A drone's power board, 1.6 mm thick, has to stand 48 mm above the floor of the body so that its battery sockets reach the hatch. Five of these carry it; 250 a year. Each is fixed from below through a 1.5 mm floor by an M3 screw 6 mm long, and from above through the board by one 8 mm long. Plugging in a battery pushes the board down with up to 100 N, possibly all over one support. It is dry inside, but the craft vibrates, so both screws are set with threadlocker.

This is a plain pillar: 48 mm of bright 6061 bar, 6 mm across, faced at both ends. Turned from stock diameter, it needs no cut along its length.

The lower screw reaches 4.5 mm into it and the upper one 6.4 mm, so M3 threads 7.5 mm deep at each end take both without bottoming. The tap drill goes right through, which saves a little weight and gives chips a way out.

At the thread 1.5 mm of wall is left, and at the chamfered ends a section of 16 mm². The whole 100 N on one post is then about 6 MPa. A thinner bar would carry that too, but would leave little wall outside the thread and a smaller seat for the board. The ends have a 0.3 mm chamfer, so that no burr cuts into the board or the floor.

The part in build123d (millimetres):

```python
"""Power post. It stands along z; the origin is its middle, 24 mm above the floor."""

from build123d import *

PITCH = {2.5: 0.45, 3: 0.5, 4: 0.7, 5: 0.8, 8: 0.75}
TAP_DEPTH = {3: 7.5, 4: 10, 5: 9.5}               # depth of thread for each screw size
POWER_POST_D = 6
POWER_POST_H = 48
FLIP = Rot(180, 0, 0)
d = POWER_POST_D
length = POWER_POST_H
screw = 3
thread = TAP_DEPTH[3]

with BuildPart() as post:
    Cylinder(d / 2, length)
    chamfer(post.edges().filter_by(GeomType.CIRCLE), 0.3)
    with Locations(Pos(0, 0, length / 2), Pos(0, 0, -length / 2) * FLIP):
        CounterBoreHole((screw - PITCH[screw]) / 2, screw / 2, thread)

result = post.part
```
